This housing carries the three contacts of a drone motor's supply plug. Datum: the face that meets the controller, z = 0, positive into its port; x along the row from the middle contact.

- Port: 11 mm wide, 8.5 mm deep. One end is square at x = -14 mm, corner radius 3.3 mm. The other is a gable from x = 12 mm at the sides to its tip at 15.5 mm, radii 3.1 and 1.6 mm. The plug must not enter reversed.
- M3 threads at x = ±18 mm.
- Contacts at x = 0 and ±9 mm: 5.35 mm thick, mouths at z = 8 mm, inserted from behind. A 6.1 mm collar stops each at z = -2 mm; a solder cup follows, to z = -5.8 mm.
- A rubber band seals to the port. It needs a groove 4.2 mm wide and 0.9 mm deep.
- Resin seals the cups and leads.
- Daily hosing, wet gloves, 66 A a contact, flame retardant. 200,000 a year.

Fit in the port comes first. The nose copies the port's outline 0.1 mm smaller all round. Reversed, its gable tip meets the port's square end with 1.4 mm of overlap when centred. Nylon would swell in the wet and use up much of that 0.1 mm, so I mould it in PBT-GF30 V0.

The nose is 8 mm long, with the seal's groove next to the flange. The flange is 2 mm thick, which puts its back where the contacts' collars stop, and has 3.4 mm holes for the screws. Each contact is guided by a 5.5 mm hole over the front 3 mm; behind that the hole is slightly wider and drafted, so the contact slides in easily.

Between contacts the plastic would be thick and sink, so four blind holes of 2 mm core it out. Behind the flange a shroud 5 mm deep, with 1.05 mm walls, holds the resin. A 1 mm lip on each side of it gives gloves a grip. The groove and the lip need slides in the mould.

The model, in FreeCAD:

```python
"""Plug body."""

import math
import FreeCAD as App
import Part
from FreeCAD import Vector

SOCKET_PITCH = 9
SOCKET_D = 5.5
SOCKET_SEAT = 3
NOSE_END, NOSE_W, NOSE_H, NOSE_R, NOSE_CHAMFER = 13.9, 10.8, 8, 3.2, 0.5
GABLE_X, GABLE_L, GABLE_R, GABLE_TIP_R = 15.7, 3.7, 3, 1.5
PLUG_EAR_X, PLUG_EAR_R, PLUG_EAR_HOLE, FLANGE_TIP, FLANGE_SHOULDER, FLANGE_W, FLANGE_T = 18, 3, 3.4, 24.6, 12.5, 12.4, 2
GROOVE_H = 4.2
SEAL_GROOVE = 0.9
SHROUD_L, SHROUD_W, SHROUD_H, SHROUD_WALL = 26.4, 8.4, 5, 1.05
GRIP_LIP, GRIP_T, GRIP_L = 1, 1.1, 12  # on both sides of the shroud's end, for fingers to pull the plug by
CORING_Y, CORING_D, CORING_DEPTH = 2.1, 2, 8


def rounded_polygon(corners, z):
    """A closed wire through corners (x, y, radius), each rounded by its radius."""
    points = [Vector(x, y, z) for x, y, r in corners]
    arcs = []
    for i, (x, y, r) in enumerate(corners):
        p = points[i]
        back = (points[i - 1] - p).normalize()
        ahead = (points[(i + 1) % len(points)] - p).normalize()
        half = back.getAngle(ahead) / 2
        inward = (back + ahead).normalize()
        t = r / math.tan(half)
        arcs.append((p + back * t, p + inward * (r / math.sin(half) - r), p + ahead * t))
    edges = []
    for i, (start, middle, end) in enumerate(arcs):
        edges.append(Part.Arc(start, middle, end).toShape())
        edges.append(Part.LineSegment(end, arcs[(i + 1) % len(arcs)][0]).toShape())
    return Part.Wire(edges)


def slot(length, width, z):
    """A slot's outline along x, by its overall length and width."""
    r = width / 2
    x = length / 2 - r
    return Part.Wire([
        Part.LineSegment(Vector(-x, -r, z), Vector(x, -r, z)).toShape(),
        Part.Arc(Vector(x, -r, z), Vector(x + r, 0, z), Vector(x, r, z)).toShape(),
        Part.LineSegment(Vector(x, r, z), Vector(-x, r, z)).toShape(),
        Part.Arc(Vector(-x, r, z), Vector(-x - r, 0, z), Vector(-x, -r, z)).toShape(),
    ])


def nose_outline(grow, z):
    """The nose's section, grown all round; the gabled end keys the plug."""
    end, y, slope = NOSE_END + grow, NOSE_W / 2 + grow, GABLE_L / (NOSE_W / 2)
    peak = GABLE_X + grow * math.hypot(1, slope)
    return rounded_polygon([
        (-end, -y, NOSE_R + grow),
        (peak - slope * y, -y, GABLE_R + grow),
        (peak, 0, GABLE_TIP_R + grow),
        (peak - slope * y, y, GABLE_R + grow),
        (-end, y, NOSE_R + grow),
    ], z)


def plug_corings():
    """Blind holes from behind, which even out the nose's walls."""
    return [
        Part.makeCone(CORING_D / 2, CORING_D / 2 - 0.1, CORING_DEPTH, Vector(x, y, -FLANGE_T))
        for x in (-SOCKET_PITCH / 2, SOCKET_PITCH / 2)
        for y in (-CORING_Y, CORING_Y)
    ]


y = FLANGE_W / 2
flange = Part.Face(rounded_polygon([
    (-FLANGE_TIP, 0, PLUG_EAR_R),
    (-FLANGE_SHOULDER, -y, 6),
    (FLANGE_SHOULDER, -y, 6),
    (FLANGE_TIP, 0, PLUG_EAR_R),
    (FLANGE_SHOULDER, y, 6),
    (-FLANGE_SHOULDER, y, 6),
], -FLANGE_T)).extrude(Vector(0, 0, FLANGE_T))
flange = flange.cut([
    Part.makeCylinder(PLUG_EAR_HOLE / 2, FLANGE_T + 2, Vector(x, 0, -FLANGE_T - 1))
    for x in (-PLUG_EAR_X, PLUG_EAR_X)
])

groove = Part.Face(nose_outline(-SEAL_GROOVE, 0)).extrude(Vector(0, 0, GROOVE_H))
nose = Part.makeLoft([
    nose_outline(0, GROOVE_H),
    nose_outline(-0.05, NOSE_H - NOSE_CHAMFER),
    nose_outline(-NOSE_CHAMFER, NOSE_H),
], True, True)

# shroud round the solder cups
shroud_end = -FLANGE_T - SHROUD_H
shroud = Part.Face(slot(SHROUD_L, SHROUD_W, shroud_end)).extrude(Vector(0, 0, SHROUD_H))
x, y, r = GRIP_L / 2, SHROUD_W / 2 + GRIP_LIP, GRIP_LIP / 2
grip = Part.Face(rounded_polygon([(-x, -y, r), (x, -y, r), (x, y, r), (-x, y, r)], shroud_end)).extrude(Vector(0, 0, GRIP_T))

body = flange.multiFuse([groove, nose, shroud, grip]).removeSplitter()

inner_l, inner_w = SHROUD_L - 2 * SHROUD_WALL, SHROUD_W - 2 * SHROUD_WALL
draft = SHROUD_H * math.tan(math.radians(1))
body = body.cut(Part.makeLoft([
    slot(inner_l + 2 * draft, inner_w + 2 * draft, shroud_end),
    slot(inner_l, inner_w, -FLANGE_T),
], True, True))

for x in (-SOCKET_PITCH, 0, SOCKET_PITCH):
    body = body.cut(Part.makeCylinder(SOCKET_D / 2, FLANGE_T + NOSE_H + 2, Vector(x, 0, -FLANGE_T - 1)))
    # drafted lead behind the seat
    body = body.cut(Part.makeCone(SOCKET_D / 2 + 0.12, SOCKET_D / 2 + 0.05, FLANGE_T + NOSE_H - SOCKET_SEAT, Vector(x, 0, -FLANGE_T)))
body = body.cut(plug_corings())

result = body.removeSplitter()
Part.show(result)
```
